This housing joins motor, gears and screw of a prosthetic ankle's actuator and swings on two pivot pins. Ten a year.

Zero is where the pivot axis crosses the screw's axis; x runs forward along the screw, z up to the motor.
- Pivots: 8 mm pins reach in to y = ±12.8, from lugs whose inner faces are at ±18.5. Bushes are 8 × 10 mm, 4.5 mm long plus a flange of 15 × 1.
- Thrust bearing 19 × 12 mm, rear face at x = -6.5. Its cap has a 2 mm spigot and four M3 screws at y, z = ±9.3.
- Motor, 30 mm: axis at z = 25.05, face at x = -9, pilot 12 mm, three M3 on a 21 mm circle.
- Pinion bearings, 12 mm outside, on the motor's axis; the front one ends at x = 10.5. A spacer 8.5 mm long, pressed into the bore between them, is the shoulder for both. Gears start at x = 11.
- A gear guard takes two M3 screws on the motor's circle.
- An 8 mm axle passes 19.85 mm from the pivot axis. Seen from the housing, it swings between 43 and 65 degrees below the rearward direction.

The screw pulls rearward with up to 3.5 kN.

Gear mesh and bearing life depend on two parallel bores, so I mill the housing from one 7075 billet and cut both in one clamping.

The thrust bearing sits in a 19 mm bore, 13.5 mm deep, against a shoulder 2.5 mm thick. The cap's screws clamp the bearing on that shoulder with 4.7 kN, and the pull adds at most its 3.5 kN. Together they shear it with (4,700 + 3,500)/(π × 19 × 2.5) = 55 MPa; 7075-T6 bears about 330. The bore for the pinion's bearings is 12 mm right through, so the motor's pilot centres in the same hole. Forward it runs on in a slim nose of 14.8 mm, which leaves the gears their room.

A 6 mm plate carries the motor; its screw heads sink into the front. The bush seats stand on ears at y = ±17.4, which leaves 0.1 mm beside each flange. Their floors keep 2.4 mm of wall to the bearing.

The lower rear corner would swing past the nearby axle with almost no gap: it lies 15.8 mm from the pivot, and the axle's surface 15.85. A 2.5 mm chamfer clears it. The housing is anodised, with its seats masked.

The part in CadQuery (millimetres):

```python
"""Actuator housing."""

import math
import cadquery as cq

PLAY = 0.1  # end float at each face
LEAD_IN = 0.3
BUSH_D = 10
FLANGE_T = 1
LINK_T = 4.5
LUG_T = 5
OUTER_Y = 23.5
CHEEK_Y = OUTER_Y - LUG_T
BEARING_D = 19
BEARING_W = 12
SHOULDER_D = 16
CAP_HALF = 13
CAP_SPIGOT = 2
CAP_PITCH = 9.3
CAP_GAP = 0.5  # under the cap's flange, so that its screws, at 0.7 N m, clamp even the narrowest outer ring (11.75) with 4.7 kN
CAP_SCREWS = [(a * CAP_PITCH, b * CAP_PITCH) for a in (-1, 1) for b in (-1, 1)]
GEAR_FACE = 8
MOTOR_Z = 25.05
HOUSING_REAR, HOUSING_FRONT, MOTOR_PLATE_T = -9, 7, 6
HOUSING_Y = CHEEK_Y - PLAY - FLANGE_T
CAP_X = HOUSING_FRONT + CAP_GAP
THRUST_X = CAP_X - CAP_SPIGOT - BEARING_W
GEAR_X = 15
PINION_SHOULDER = 0.5
PINION_BEARING_D = 12
NOSE_D = 14.8
NOSE_X = GEAR_X - GEAR_FACE / 2 - PINION_SHOULDER
ANKLE_MOTOR = dict(d=30, circle=21)
SIDES = (-1, 1)


def revolved(*profile):
    """A tool from a profile in radius and depth, sunk along -X from the origin."""
    points = [(0, 0), *[(-depth, r) for r, depth in profile]]
    return cq.Workplane("XY").polyline(points).close().revolve(360, (0, 0, 0), (1, 0, 0))


def bored(d, depth, far=False):
    """A seat with a lead-in, and if far, one at its far end too."""
    r = d / 2
    end = [(r, depth - LEAD_IN), (r + LEAD_IN, depth)] if far else [(r, depth)]
    return revolved((r + LEAD_IN, 0), (r, LEAD_IN), *end, (0, depth))


def tapped(d, pitch, depth):
    """A blind thread, with the tap drill's hole and point beyond it."""
    core, deep = (d - pitch) / 2, depth + 2 * pitch
    tip = deep + core * math.tan(math.radians(20))
    return revolved((d / 2, 0), (d / 2, depth), (core, depth), (core, deep), (0, tip))


motor, plate = ANKLE_MOTOR, HOUSING_REAR + MOTOR_PLATE_T

# bearing block, drawn in z and y as one half and mirrored
housing = (
    cq.Workplane("ZY", origin=(HOUSING_REAR, 0, 0))
    .moveTo(-CAP_HALF, 0)
    .lineTo(-CAP_HALF, CAP_HALF - 4)
    .radiusArc((4 - CAP_HALF, CAP_HALF), 4)
    .lineTo(-7.5 - 1.6, CAP_HALF)
    .radiusArc((-7.5, CAP_HALF + 1.6), -1.6)
    .lineTo(-7.5, HOUSING_Y - 1)
    .radiusArc((-7.5 + 1, HOUSING_Y), 1)
    .lineTo(7.5 - 1, HOUSING_Y)
    .radiusArc((7.5, HOUSING_Y - 1), 1)
    .lineTo(7.5, CAP_HALF + 1.6)
    .radiusArc((7.5 + 1.6, CAP_HALF), -1.6)
    .lineTo(CAP_HALF, CAP_HALF)
    .lineTo(CAP_HALF, 0)
    .close()
    .extrude(HOUSING_REAR - HOUSING_FRONT)
    .mirror("XZ", union=True)
)

# motor plate, its flanks tangent to the motor's circle
motor_r = motor["d"] / 2
rise = MOTOR_Z - CAP_HALF
heading = math.atan2(CAP_HALF, rise) - math.asin(motor_r / math.hypot(rise, CAP_HALF))
touch_z, touch_y = MOTOR_Z + motor_r * math.sin(heading), motor_r * math.cos(heading)
housing = housing.union(
    cq.Workplane("ZY", origin=(HOUSING_REAR, 0, 0))
    .moveTo(CAP_HALF - 1, -CAP_HALF)
    .lineTo(CAP_HALF, -CAP_HALF)
    .lineTo(touch_z, -touch_y)
    .threePointArc((MOTOR_Z + motor_r, 0), (touch_z, touch_y))
    .lineTo(CAP_HALF, CAP_HALF)
    .lineTo(CAP_HALF - 1, CAP_HALF)
    .close()
    .extrude(-MOTOR_PLATE_T)
)

# the pinion's two bearings take the teeth's thrust and side load off the motor
housing = housing.union(
    cq.Workplane("YZ", origin=(plate, 0, MOTOR_Z)).circle(NOSE_D / 2).extrude(NOSE_X - plate)
)

# clears the front axle
housing = housing.cut(
    cq.Workplane("XZ")
    .polyline([(HOUSING_REAR, -CAP_HALF), (HOUSING_REAR + 2.5, -CAP_HALF), (HOUSING_REAR, 2.5 - CAP_HALF)])
    .close()
    .extrude(CAP_HALF, both=True)
)

# bearing seat, its shoulder and the cap's screws
housing = housing.cut(bored(BEARING_D, HOUSING_FRONT - THRUST_X).translate((HOUSING_FRONT, 0, 0)))
housing = housing.copyWorkplane(cq.Workplane("YZ", origin=(THRUST_X, 0, 0))).hole(SHOULDER_D, THRUST_X - HOUSING_REAR)
for y, z in CAP_SCREWS:
    housing = housing.cut(tapped(3, 0.5, 7).translate((HOUSING_FRONT, y, z)))

# one bore for both bearings and the motor's pilot
housing = housing.cut(bored(PINION_BEARING_D, NOSE_X - HOUSING_REAR, far=True).translate((NOSE_X, 0, MOTOR_Z)))

# motor screws, and the guard's screws between them
housing = (
    housing.copyWorkplane(cq.Workplane("YZ", origin=(plate, 0, MOTOR_Z)))
    .polarArray(motor["circle"] / 2, 90, 360, 3)
    .cboreHole(3.4, 6, 3.2, MOTOR_PLATE_T)
)
housing = (
    housing.copyWorkplane(cq.Workplane("YZ", origin=(plate, 0, MOTOR_Z)))
    .polarArray(motor["circle"] / 2, 30, 120, 2)
    .hole(3, MOTOR_PLATE_T)
)

# bush seats
for s in SIDES:
    housing = housing.cut(
        bored(BUSH_D, LINK_T + 1).rotate((0, 0, 0), (0, 0, 1), s * 90).translate((0, s * HOUSING_Y, 0))
    )

result = housing
```
